The side panels of a delivery robot are 4 mm ABS shells, and a guest who leans on the edge beside the door with 50 N must not push one in; this piece backs each panel at 480 mm above the floor, 600 a year. From the robot's centre, x outward and y to the rear, the panel's inside lies at x = 168 at y -156, about 199 in the middle and 171 at y 141, and narrows slightly upward. Two frame uprights, 30 mm wide and centred at y -60 and 85, have their outer faces at x = 169. Ahead of y -144 a foam seal reaches out to x = 158, and on one side a cable at y -120 reaches 161.3.

The panel needs a firm path to the uprights, not another skin. A flat former does it, cut from 8 mm ABS sheet so that it bonds well to an ABS panel and needs no tool.

Its outer edge follows the panel's inside, taken at the narrower of its two faces so that it never forces the panel outward. The inner edge is straight at x = 169 from y -75 to 100 and bears on both uprights. Towards the ends it tapers inward to x = 160. That stays 2 mm off the seal and nearly 3 mm off the cable.

The front end reaches 81 mm past the upright. With 50 N there, the bending moment is 4 N m, and the rib is about 25 mm deep at that place: 8 x 25² / 6 = 833 mm³, so about 5 MPa, little for ABS. The blank is symmetrical in thickness and is turned over for the other side.

The part in CadQuery (millimetres):

```python
"""Lower rib. X and Y run from the robot's centre; z = 0 is the rib's underside, 480 above the floor."""

import math
import cadquery as cq

def polar(radius, angle, centre=(0, 0)):
    return (centre[0] + radius * math.cos(math.radians(angle)), centre[1] + radius * math.sin(math.radians(angle)))


SKIN = [
    (0, 248, 253, 253, 2, 2),
    (75, 248, 253, 253, 2, 2),
    (160, 246, 251, 251, 2, 2),
    (240, 243, 248, 247, 2, 2),
    (300, 239, 243, 236, 2, 2),
    (340, 234, 237, 223, 2.05, 2.1),
    (430, 216, 223, 200, 2.45, 2.7),
    (520, 195, 215, 188, 3.4, 3.6),
    (635, 183, 209, 178, 4.8, 4.8),
    (760, 190, 205, 171, 5.2, 5.6),
    (870, 200, 204, 167, 5.5, 6.2),
    (960, 204, 204, 165, 5.5, 6.5),
]
WALL = 4
RIB_ZS, RIB_T, RIB_END_X, RIB_FRONT, RIB_REAR = (480, 770), 8, 160, -156, 141  # formers in the side panels
BOND = 0.1
BAY_X = 151
LINER_T = 3
LINER_X = BAY_X + LINER_T
UPRIGHT_T = 15
UPRIGHT_W = 30
UPRIGHT_YS = (-60, 85)


def skin_row(z):
    """The row at any height, on curves that never overshoot the given rows."""
    rates = [[(v - u) / (b[0] - a[0]) for u, v in zip(a, b)] for a, b in zip(SKIN, SKIN[1:])]
    slopes = [rates[0], *([2 * p * q / (p + q) if p * q > 0 else 0 for p, q in zip(a, b)] for a, b in zip(rates, rates[1:])), rates[-1]]
    k = sum(row[0] <= z for row in SKIN) - 1
    h = SKIN[k + 1][0] - SKIN[k][0]
    t = (z - SKIN[k][0]) / h
    return [(1 + 2 * t) * (1 - t) ** 2 * a + t * (1 - t) ** 2 * h * p + t * t * (3 - 2 * t) * b + t * t * (t - 1) * h * q
            for a, b, p, q in zip(SKIN[k], SKIN[k + 1], slopes[k], slopes[k + 1])][1:]


def skin_point(bearing, z, inset=0.0):
    """The point at a bearing from +X and a height, on the surface that lies inset inside the skin."""
    half, front, rear, full_front, full_rear = skin_row(z)
    c, s = polar(1, bearing)
    reach, n = (rear, full_rear) if s > 0 else (front, full_front)
    k = (abs(c) ** n + abs(s) ** n) ** (-1 / n)
    point = cq.Vector(half * k * c, reach * k * s, z)
    if not inset:
        return point
    normal = skin_normal(bearing, z)
    level = cq.Vector(normal.x, normal.y, 0)
    return point - level * (inset / level.Length ** 2)


def skin_normal(bearing, z):
    along, upward = skin_point(bearing + 0.1, z) - skin_point(bearing - 0.1, z), skin_point(bearing, z + 1) - skin_point(bearing, z - 1)
    return along.cross(upward).normalized()


def skin_at(z, inset=0.0, x=None, y=None):
    """The skin's point at a given x on the front, or at a given y on the right flank."""
    low, high = (90, -90) if x is None else (0, -180)
    for _ in range(22):
        middle = (low + high) / 2
        point = skin_point(middle, z, inset)
        low, high = (middle, high) if (point.y > y if x is None else point.x > x) else (low, middle)
    return point


z = RIB_ZS[0]

def wall(y):
    return (min(skin_at(z + rise, WALL + BOND, y=y).x for rise in (0, RIB_T)), y)

seat, (front, rear) = LINER_X + UPRIGHT_T, UPRIGHT_YS
ys = [RIB_FRONT + (RIB_REAR - RIB_FRONT) * (1 - polar(1, 15 * k)[0]) / 2 for k in range(13)]
rib = (
    cq.Workplane("XY")
    .spline([wall(y) for y in ys])
    .lineTo(RIB_END_X, RIB_REAR)
    .lineTo(seat, rear + UPRIGHT_W / 2)
    .lineTo(seat, front - UPRIGHT_W / 2)
    .lineTo(RIB_END_X, RIB_FRONT)
    .close()
    .extrude(RIB_T)
)

result = rib
```
